This shaft carries and turns a butterfly valve's disc in water. Heights in mm from the bore's centre.

- Bushes of 18 bore stand at -87 to -67, 67 to 87 and 145.5 to 165.5. The lower hole is closed at -87.
- The disc's hub, 18 bore, reaches from -50.2 to 50.2. A 6 mm dowel crosses it at 34, along the pipe when shut, and must slip through the stem.
- The rubber seat grips the stem in 17 mm holes, from the hub's ends out to 55.5 on each side.
- An 18 x 2.5 O-ring seals at 165.5 to 170. Above it go a washer, up to 171, and a standard 18 mm circlip.
- The lever's socket is a 14 mm square from 176.5 to 196, under an M6 screw.

The shut disc pushes with 11.7 kN. With a pipe flange off, the seat's ring adds 7.5 kN, half on each side, 61.4 from centre. The lever applies 51 N m. How the disc lies must show from above.

Bending decides the steel. At the hub's end, 5.86 kN x 26.8 mm + 3.75 kN x 15.6 mm = 216 N m, or 380 MPa on 17.95 mm. I take 420 stainless bar, bought hardened and tempered with a yield of about 600 MPa, so no heat treatment follows the machining. The dowel hole, 6.03 mm for a slip fit, is a weaker section inside the hub and should be tested.

The bar is turned at both ends and ground to 17.95 mm, which runs in the bushes and suits the O-ring. Chamfers of 30° lead it through the seals. The foot stops at -86.5, just short of the closed hole's end.

The square is milled to 13.95 mm and leaves a shoulder for the socket to sit on. The circlip's groove is 17 mm across and 1.3 mm wide, from 171.2 up. The top end has the M6 thread and a 2 mm groove across it, in line with the disc. The 20 mm washer under the screw hides the groove while the lever is on; the lever, which also lies in line with the disc, then shows how it lies.

CAD program (CadQuery, mm):

```python
"""Stem."""

import math
import cadquery as cq

TOP = 177
CLIP_FLOOR = TOP - 7
BUSH_BORE = 18
BORE_END = 87  # the lower stem bore is blind, and its end stops the bush
PIN_D = 6
PIN_Z = 34
PIN_SLIP = PIN_D + 0.03
PLAY = 0.05  # of the stem in bushes, disc and lever
STEM_D, STEM_END, STEM_LEAD, LEAD_ANGLE = BUSH_BORE - PLAY, BORE_END - 0.5, 1.5, 30
SQUARE = 14
SQUARE_LEAD = 0.8
SHOULDER, STEM_PROUD = -0.5, 19  # the square's ends, over the top flange's face
MARK_W, MARK_DEPTH = 2, 1  # a groove across the stem's end lies as the disc does
STEM_THREAD, STEM_SINK, STEM_TAP_DRILL, STEM_TAP_DEPTH, STEM_DRILL_DEPTH = 6, 6.6, 5, 14, 17  # M6
SHIM_T = 1
CLIP_GROOVE = 17
CLIP_SLOT = 1.3
CLIP_Z = CLIP_FLOOR + SHIM_T + 0.2


def tan(degrees):
    return math.tan(math.radians(degrees))


def drilled(d, depth):
    """A blind hole down from z = 0, with the point of a 118 degree drill."""
    return (
        cq.Workplane("XZ")
        .polyline([(0, 0), (0, -depth - d / 2 / tan(59)), (d / 2, -depth), (d / 2, 0)])
        .close()
        .revolve(360, (0, 0, 0), (0, 1, 0))
    )


stem_top = TOP + STEM_PROUD
end_r = STEM_D / 2 - STEM_LEAD * tan(LEAD_ANGLE)

# the turned stem, with its leads and the clip's groove
stem = (
    cq.Workplane("XZ")
    .polyline(
        [
            (0, -STEM_END),
            (end_r, -STEM_END),
            (STEM_D / 2, -STEM_END + STEM_LEAD),
            (STEM_D / 2, CLIP_Z),
            (CLIP_GROOVE / 2, CLIP_Z),
            (CLIP_GROOVE / 2, CLIP_Z + CLIP_SLOT),
            (STEM_D / 2, CLIP_Z + CLIP_SLOT),
            (STEM_D / 2, stem_top - STEM_LEAD),
            (end_r, stem_top),
            (0, stem_top),
        ]
    )
    .close()
    .revolve(360, (0, 0, 0), (0, 1, 0))
)

square = (
    cq.Workplane("XY", origin=(0, 0, TOP + SHOULDER))
    .rect(SQUARE - PLAY, SQUARE - PLAY)
    .extrude(STEM_PROUD - SHOULDER)
    .faces(">Z")
    .edges()
    .chamfer(SQUARE_LEAD)  # the flats' lead-in
)
around_square = (
    cq.Workplane("XY", origin=(0, 0, TOP + SHOULDER))
    .circle(STEM_D)
    .extrude(STEM_PROUD - SHOULDER)
    .cut(square)
)
mark = cq.Workplane("XY", origin=(0, 0, stem_top - MARK_DEPTH)).box(
    STEM_D, MARK_W, MARK_DEPTH, centered=(True, True, False)
)
pin_hole = (
    cq.Workplane("XZ", origin=(0, 0, PIN_Z))
    .circle(PIN_SLIP / 2)
    .extrude(STEM_D, both=True)
)

stem = (
    stem.cut(around_square)
    .cut(mark)
    .cut(drilled(STEM_TAP_DRILL, STEM_DRILL_DEPTH).translate((0, 0, stem_top)))
    .copyWorkplane(cq.Workplane("XY", origin=(0, 0, stem_top)))
    .cskHole(STEM_THREAD, STEM_SINK, 90, depth=STEM_TAP_DEPTH)
    .cut(pin_hole)
)

result = stem
```
